A walking clockwork bird has a thin metal head, and this part is its eye, one on each side. It is decoration only, but it must never come loose in handling.

- Reads as a round black eye, 6 to 7.5 mm across.
- Sits on painted sheet 0.2 mm thick, with a round hole of 2.7 mm.
- The head's surface there bulges outward, with a radius of about 11 mm up and down and a flatter curve fore and aft.
- No gap at the rim that a fingernail could catch.
- Goes in from outside. The inside of the head is still open, so a tool can reach the back.
- Must not turn the paint round it into a scar when it is fixed.
- Dry indoor use; 40,000 a year.

The eye has to look like a bead and hold like a rivet, so I make it one headed stud. Cold-heading steel C10C upsets easily, and its soft shank can be riveted afterwards.

- **Head:** 6.6 mm across and domed, 0.55 mm thick in the middle and 0.25 mm at the rim. It needs about one wire diameter of stock, which is an easy blow.
- **Underside:** dished 0.5 mm deep. Over a 3.3 mm radius that is a curve of about 11 mm, so the rim follows the bulge of the head up and down. Fore and aft the head is flatter and lifts the eye by about 0.08 mm, so above and below the rim stands off by that much at most: too little for a fingernail, which is about 0.4 mm thick.
- **Shank:** 2.6 mm, with 0.1 mm play in the 2.7 mm hole.
- **Fixing:** the end is riveted inside to a head 3.3 mm across and 0.3 mm high, wider than the hole. On the axis about 0.14 mm is left over the sheet's thickness, but the bulge uses it up: it falls 0.12 mm from the axis to the edge of the riveted head, and the flatter curve fore and aft holds the middle of the dish a little off the sheet. So the eye sits without play, and it is the tool that must spare the paint: the dome rests in a fitted nest, so that the force runs down the shank, and the punch stops when the riveted head is 0.3 mm high.

The stud is tumbled and painted black before it goes in.

CAD program (FreeCAD, mm):

```python
"""Eye. A domed stud, dished underneath to lie on the head."""

import math

import FreeCAD as App
import Part
from FreeCAD import Vector

TIN = 0.2
CLINCH = 0.3  # height of staked heads
EYE_D = 6.6
EYE_DOME = 0.55
EYE_RIM = 0.25
EYE_DISH = 0.5
EYE_LIFT = 0.08
EYE_SHANK, EYE_CLINCH = 2.6, 3.3

rim = EYE_D / 2


def crown_arc(top, edge):
    """An arc in the XZ plane, level at the axis at height top, falling to height edge at the rim."""
    drop = top - edge
    radius = (rim**2 + drop**2) / (2 * drop)
    angle = math.asin(rim / radius) / 2
    middle = Vector(radius * math.sin(angle), 0, top - radius * (1 - math.cos(angle)))
    return Part.Arc(Vector(0, 0, top), middle, Vector(rim, 0, edge)).toShape()


profile = Part.Wire([
    crown_arc(EYE_DOME, EYE_RIM - EYE_DISH),
    Part.makeLine(Vector(rim, 0, EYE_RIM - EYE_DISH), Vector(rim, 0, -EYE_DISH)),
    crown_arc(0, -EYE_DISH),
    Part.makeLine(Vector(0, 0, 0), Vector(0, 0, EYE_DOME)),
])
eye = Part.Face(profile).revolve(Vector(0, 0, 0), Vector(0, 0, 1), 360)

under = -TIN - EYE_LIFT - 0.06
clinch = Part.makeCylinder(EYE_CLINCH / 2, CLINCH, Vector(0, 0, under - CLINCH))
shank = Part.makeCylinder(EYE_SHANK / 2, 0.1 - under, Vector(0, 0, under))

result = eye.fuse(shank).fuse(clinch).removeSplitter()
Part.show(result)
```
